In the middle of a lock's knob sits a rotor that a sprung nose blocks until the code is right, and that takes a tubular key. Datum: knob axis, lock's back z 0; the dials lie at -90 degrees.
- Knob: slides on from below, z 14.5 to 26.4; bore 18.8 mm widening upward to 19.2; keys 0.5 proud, 2.2 wide at the top and 2.6 at the foot, at 90 and -90 degrees. It turns this part by 90 degrees.
- Nose: at -90 degrees, z 9, 4.5 high, 6 wide; 1 mm flat tip at radius 7.78, flanks 60 degrees from its axis. It retreats 1.5 mm. Torque 2 N m.
- Pin seat: 13.3 mm, up to z 20.3; its 15 mm collar stops this part at z 7.2. A 2 x 4 mm cross pin at z 17, 225 degrees, enters it 1.7 mm.
- Spindle disc: 13.2 mm, top at z 25.5, to be kept down; its 7.7 mm post reaches z 30. Seven sprung pins of 1.5 mm, on a 10 mm circle, rise through the disc and must be stopped at z 28.3.
- Key: 9.6 mm tube; lug 1.8 wide, 2.7 high, out to radius 5.73, enters at 225 degrees and must be trapped when turned.
- 4,000 a year.

The outside is full of shapes that a die gives for nothing: a cone, two keyways, a V recess and the key's opening. So it is a zinc die casting, chrome plated. The bore's end, thrust face and lip are turned afterwards in one set-up, because they set the play of disc and key.

The shank tapers from 19 to 18.4 mm, which is both draft and fit for the knob. A wider head on top covers the knob's end.

The bore is 13.4 mm. At z 25.65 it steps in to 11.9 mm and keeps the disc down with 0.15 mm of play. The lip above starts at z 28.3, where it stops the pins. The key's lug passes it through a 2.2 mm notch and then runs under it with 0.1 mm to spare.

The V recess ends at z 12, just over the nose. Its floor leaves about 1 mm of wall, and the pin seat behind backs it up when 2 N m presses on the flank with some 350 N. The cross pin's hole goes right through the wall, and the knob covers it.

The model, in CadQuery:

```python
"""Barrel."""

from math import cos, radians, sin, tan
import cadquery as cq

KNOB_Z = 26.5
LOCK_TOP = 30
AXIS_Z = 9
NOSE_W = 6
NOSE_H = 4.5
VEE_DEPTH, VEE_FLAT, VEE_ANGLE = 1.5, 1, 60  # flanks so flat that the nose is cammed out even when dry
KNOB_R = 13
WAIST_R = 10.5
FACE_R = 9.5
BARREL_R, BARREL_BORE, BARREL_END, BARREL_TAPER = 9.5, 13.4, 7.2, 0.3
KNOB_KEY = (2.4, 0.5)  # width and depth of the knob's two keyways, which leave the barrel 2 mm of wall
VEE_TOP = AXIS_Z + NOSE_H / 2 + 0.75  # the barrel's recess ends just over the nose
KEYWAY_D = 10
KEY_ANGLE = 225
KEY_NOTCH = 2.2
LIP_Z = 28.3
DISC_Z = 25.5
DISC_D = BARREL_BORE - 0.2
STEP_Z, STEP_D = DISC_Z + 0.15, 11.9  # the disc's thrust face in the barrel
SEAT_D = DISC_D + 0.1
CROSS_Z = 17
CROSS_D = 2
CROSS_GRIP = 1.7


def drafted(top, z_top, bottom, z_bottom):
    """The solid between two like sections."""
    return (
        cq.Workplane("XY", origin=(0, 0, z_bottom))
        .polyline(bottom).close()
        .workplane(offset=z_top - z_bottom)
        .polyline(top).close()
        .loft(ruled=True)
    )


def span(x0, x1, y0, y1):
    """A rectangle between four edges."""
    return [(x0, y0), (x1, y0), (x1, y1), (x0, y1)]


def turned(*profile):
    """A round piece about z, from its (radius, z) corners."""
    return cq.Workplane("XZ").polyline(profile).close().revolve(360, (0, 0, 0), (0, 1, 0))


def vee(tip, back, width=NOSE_W):
    """The blunt V of the shaft's nose, open toward -y."""
    flank = [(VEE_FLAT / 2, -tip), (width / 2, -tip - (width - VEE_FLAT) / 2 / tan(radians(VEE_ANGLE))), (width / 2, back)]
    return [(-x, y) for x, y in flank] + flank[::-1]


def barrel_shank():
    # A slim cone with two keyways for the knob: one runs into the nose's recess, the other lies opposite, beyond the nose's quarter turn
    small, half = BARREL_R - BARREL_TAPER, KNOB_KEY[0] / 2
    top = span(-half, half, BARREL_R - KNOB_KEY[1], KNOB_R)
    bottom = span(-half - BARREL_TAPER, half + BARREL_TAPER, small - KNOB_KEY[1], KNOB_R)
    way = drafted(top, KNOB_Z, bottom, BARREL_END)
    return (
        turned((0, BARREL_END), (small, BARREL_END), (BARREL_R, KNOB_Z), (0, KNOB_Z))
        .cut(way)
        .cut(way.rotate((0, 0, 0), (0, 0, 1), 180))
    )


def barrel_casting():
    floor = BARREL_R - VEE_DEPTH
    draft = BARREL_TAPER / (KNOB_Z - BARREL_END)
    recess = drafted(
        vee(floor - draft * (KNOB_Z - VEE_TOP), -KNOB_R), VEE_TOP,
        vee(floor - BARREL_TAPER, -KNOB_R), BARREL_END,
    )
    # keyway of the 7-pin tubular key
    keyway = cq.Workplane("XY", origin=(0, 0, LIP_Z)).circle(KEYWAY_D / 2).extrude(LOCK_TOP - LIP_Z)
    notch = (
        cq.Workplane("XY", origin=(0, 0, LIP_Z))
        .center(KEYWAY_D / 2 - 0.15, 0)
        .rect(2, KEY_NOTCH)
        .extrude(LOCK_TOP - LIP_Z)
        .rotate((0, 0, 0), (0, 0, 1), KEY_ANGLE)
    )
    return (
        turned((0, KNOB_Z), (WAIST_R, KNOB_Z), (WAIST_R, KNOB_Z + 0.6), (FACE_R, LOCK_TOP), (0, LOCK_TOP))
        .faces(">Z").edges().fillet(0.5)
        .union(barrel_shank())
        .cut(recess)
        .cut(keyway.union(notch))
    )


# End, thrust face and lip are turned in one set-up
r, step = BARREL_BORE / 2, STEP_D / 2
bore = turned(
    (0, BARREL_END), (r + 0.2, BARREL_END), (r, BARREL_END + 0.2), (r, STEP_Z), (step, STEP_Z), (step, LIP_Z), (0, LIP_Z)
)

key_dir = (cos(radians(KEY_ANGLE)), sin(radians(KEY_ANGLE)), 0)
cross_hole = (
    cq.Workplane(cq.Plane(origin=(0, 0, CROSS_Z), xDir=(0, 0, 1), normal=key_dir))
    .workplane(offset=SEAT_D / 2 - CROSS_GRIP)
    .circle(CROSS_D / 2)
    .extrude(6)
)

result = barrel_casting().cut(bore).cut(cross_hole)
```
